In a cable-worked steering valve, a sliding tube carries a boss, and this piece links the boss to the valve. Distances are from the ball's centre along the stud.

- Ball 16 mm, held between two cups whose faces stand 12 mm apart
- The stud leaves through a 20 mm window in a 33 mm round housing, and moves 1.5 mm each way across it
- A rubber collar of 15 mm bore grips the shank between 21 and 28 mm
- The boss's eye runs from 41 to 79 mm; its bore is yours to choose
- Load: 2 kN at the ball, square to the stud, in both directions
- No play at the boss, since any play is felt at the helm
- Greased ball, salty air
- 4,000 a year

The load reverses, so a plain shank in a plain hole would work loose. I use a 1:10 taper, which holds itself once pressed home and needs no shoulder. An M8 screw in the end keeps it there. The stud stops 1.5 mm short of the eye's far face, so the screw's washer bears on the eye and pulls the taper in.

The neck is 10 mm, which passes between the cups with room for a 2 mm fillet at the ball. From 11 to 23 mm it widens to 16 mm, because the bending grows toward the boss. The stress has two peaks: 224 MPa at the end of the neck (2000 x 11 / 98 mm³) and about 208 MPa where the eye begins.

That, and the rubbing ball, call for 42CrMo4, turned, hardened and ground on ball and taper. This steel rusts in salty air, so the shank is painted from 23 mm, under the collar, to 40 mm, where the taper begins. Ball and taper are kept free of paint until the taper is pressed home; then the last millimetre before the eye is painted too. The ball has its grease.

The part in CadQuery (millimetres):

```python
"""Ball stud. Z = 0 in the middle of the ball. A screw draws its taper into the tube boss, so it has neither shoulder nor play."""

from math import radians, sqrt, tan
import cadquery as cq

M8 = (8, 1.25)
TUBE_OVER_VALVE, EYE = (65, 25), (-24, 14)  # along and beside the ball stud; the eye's ends, from the tube's axis
BALL_D, STUD_NECK, STUD_CONE, STUD_D, STUD_TAPER, STUD_HOLE = 16, 10, (11, 23), 16, 1 / 10, (16, 19)
TAPER_Z = TUBE_OVER_VALVE[0] + EYE[0] - 1
STUD_L = TUBE_OVER_VALVE[0] + EYE[1] - 1.5


def drilled(d, z, depth, angle=140):
    """A blind hole with the drill's point."""
    return (
        cq.Workplane("XZ")
        .polyline([(0, z), (d / 2, z), (d / 2, z - depth), (0, z - depth - d / 2 / tan(radians(angle / 2)))])
        .close()
        .revolve(360, (0, 0, 0), (0, 1, 0))
    )


def core_d(thread):
    """The tap drill."""
    return round((thread[0] - thread[1]) * 20) / 20


def taper_d(z):
    """The ball stud's taper, at z from the ball."""
    return STUD_D - (z - TAPER_Z) * STUD_TAPER


neck_z = sqrt(BALL_D**2 - STUD_NECK**2) / 2  # where the neck meets the ball
chamfer = 0.4

stud = (
    cq.Workplane("XZ")
    .moveTo(0, -BALL_D / 2)
    .threePointArc((BALL_D / 2, 0), (STUD_NECK / 2, neck_z))
    .lineTo(STUD_NECK / 2, STUD_CONE[0])
    .lineTo(STUD_D / 2, STUD_CONE[1])
    .lineTo(STUD_D / 2, TAPER_Z)
    .lineTo(taper_d(STUD_L - chamfer) / 2, STUD_L - chamfer)
    .lineTo(taper_d(STUD_L) / 2 - chamfer, STUD_L)
    .lineTo(0, STUD_L)
    .close()
    .revolve(360, (0, 0, 0), (0, 1, 0))
    .edges(cq.selectors.NearestToPointSelector((0, 0, neck_z)))
    .fillet(2)
)

clearance = cq.Workplane("XY", origin=(0, 0, STUD_L)).circle(M8[0] / 2).extrude(-STUD_HOLE[0])
result = stud.cut(clearance).cut(drilled(core_d(M8), STUD_L, STUD_HOLE[1]))
```
